A sliding catch must hold a fan module in its bay against a 100 N pull and drop clear when a thumb presses it down 2.5. Datum: the chassis' rear face at the bay's mid-height; depths run inward.

The bay's roof is 20.4 up, with a slot from 3 to 10 deep; the chassis top is 22.8 up. The module can sit 0.4 high or low. The guide is 1.8 wide, from 3.25 to 13.5 deep, and open down to -17.7.

A spring, 4.5 across and 12 long, stands on a ledge 5.4 below the datum at depth 8.4, and pushes up with 3.2 N. The way out for the thumb's button is a window from 8.5 to 15 up, through a panel whose outer face is 2 outside the datum. The button slides on and has a hook 0.45 high underneath, ending 2.05 off that face. Insertion must press the catch down by itself. 60,000 a year.

Stainless 304, 1.5 thick, makes the whole catch in one flat blank: body, tooth, stem and spring window. Tumbling rounds the edges that slide.

The tooth rises to 22.4, so with the module 0.4 high it just reaches the chassis top. Pressed by 2.5 it is at 19.9, and clears the roof by 0.1 at worst. Its inner side is a 25-degree ramp that the roof pushes down on entry. Its outer side is square and lies 3.4 deep, 0.4 behind the slot's edge. At 100 N, 4.4 above a root 5.8 deep, it bends at 440 / 8.4 = 52 MPa.

The body is 32 tall, to keep it from tilting when the thumb presses far outside the guide. The spring sits captive in a window 5.2 wide, with 2.4 of steel on either side. The stem is 4 high and stands 8.7 out of the panel; a notch 0.6 deep in its underside takes the button's hook.

The model, in FreeCAD:

```python
"""Latch. x is the depth from the panel's outer face, 2 outside the brief's datum, so depths here are 2 more than the brief's; y is the height above the datum."""

import FreeCAD as App
import Part
from FreeCAD import Vector

SCREEN_T = 0.4
SCREEN_SKIRT = 5
BEZEL_DEPTH = 16
BAND = BEZEL_DEPTH + SCREEN_T - SCREEN_SKIRT - 0.3  # to this depth the bezel, whose outer face is the panel, fills the bay's mouth and centres the module in it
LATCH_T, LATCH_PLAY, LATCH_TRAVEL = 1.5, 0.15, 2.5  # the tooth stands 2 into the bay's roof and sinks 0.5 below it
TOOTH_TOP, TOOTH_BACK, TOOTH_LAND, TOOTH_FRONT = 22.4, 5.4, 0.5, BAND + 0.1
LATCH_BODY, STEM, STEM_LENGTH = (-15, 17), (11, 15), 8.7
NOTCH, NOTCH_DEPTH = (0.5, 2.3), 0.6  # under the stem, for the button's hook
STRIP_T = 0.5
LATCH_FRONT = BEZEL_DEPTH - STRIP_T - LATCH_PLAY
SPRING = 4.5
SPRING_FITTED = 12
POCKET, SPRING_SEAT, SPRING_SLACK = SPRING + 0.7, -5.4, 0.3  # the spring is captive in a window of the latch
SPRING_DEPTH, SPRING_TOP = (TOOTH_BACK + LATCH_FRONT) / 2, SPRING_SEAT + SPRING_FITTED


def latch_outline():
    """(depth, height, corner radius): a body 32 tall, a tooth with a ramp of 25 degrees, a notched stem for the button."""
    (low, high), notch = LATCH_BODY, STEM[0] + NOTCH_DEPTH
    return [
        (TOOTH_BACK, low, 0.8), (LATCH_FRONT, low, 0.8), (LATCH_FRONT, high, 0.8), (TOOTH_FRONT, high, 0.6), (TOOTH_FRONT, TOOTH_TOP - LATCH_TRAVEL, 0.6),
        (TOOTH_BACK + TOOTH_LAND, TOOTH_TOP, 0.6), (TOOTH_BACK, TOOTH_TOP, 0.3), (TOOTH_BACK, STEM[1], 0.1), (-STEM_LENGTH, STEM[1], 0.8), (-STEM_LENGTH, STEM[0], 0.8),
        (-NOTCH[1], STEM[0], 0.1), (-NOTCH[1], notch, 0.2), (-NOTCH[0], notch, 0.2), (-NOTCH[0], STEM[0], 0.1), (TOOTH_BACK, STEM[0], 0.1),
    ]


def latch_window():
    back, front, low = SPRING_DEPTH - POCKET / 2, SPRING_DEPTH + POCKET / 2, SPRING_SEAT - SPRING_SLACK
    return [(back, low, 0.3), (front, low, 0.3), (front, SPRING_TOP, 0.3), (back, SPRING_TOP, 0.3)]


def rounded_plate(corners):
    """A plate as thick as the latch, each upright edge rounded to its corner's radius."""
    points = [Vector(x, y, 0) for x, y, radius in corners]
    plate = Part.Face(Part.makePolygon(points + points[:1])).extrude(Vector(0, 0, LATCH_T))
    for x, y, radius in corners:
        middle = Part.Vertex(x, y, LATCH_T / 2)
        edge = min(plate.Edges, key=lambda e: e.distToShape(middle)[0])
        plate = plate.makeFillet(radius, [edge])
    return plate


latch = rounded_plate(latch_outline()).cut(rounded_plate(latch_window()))

result = latch
Part.show(result)
```
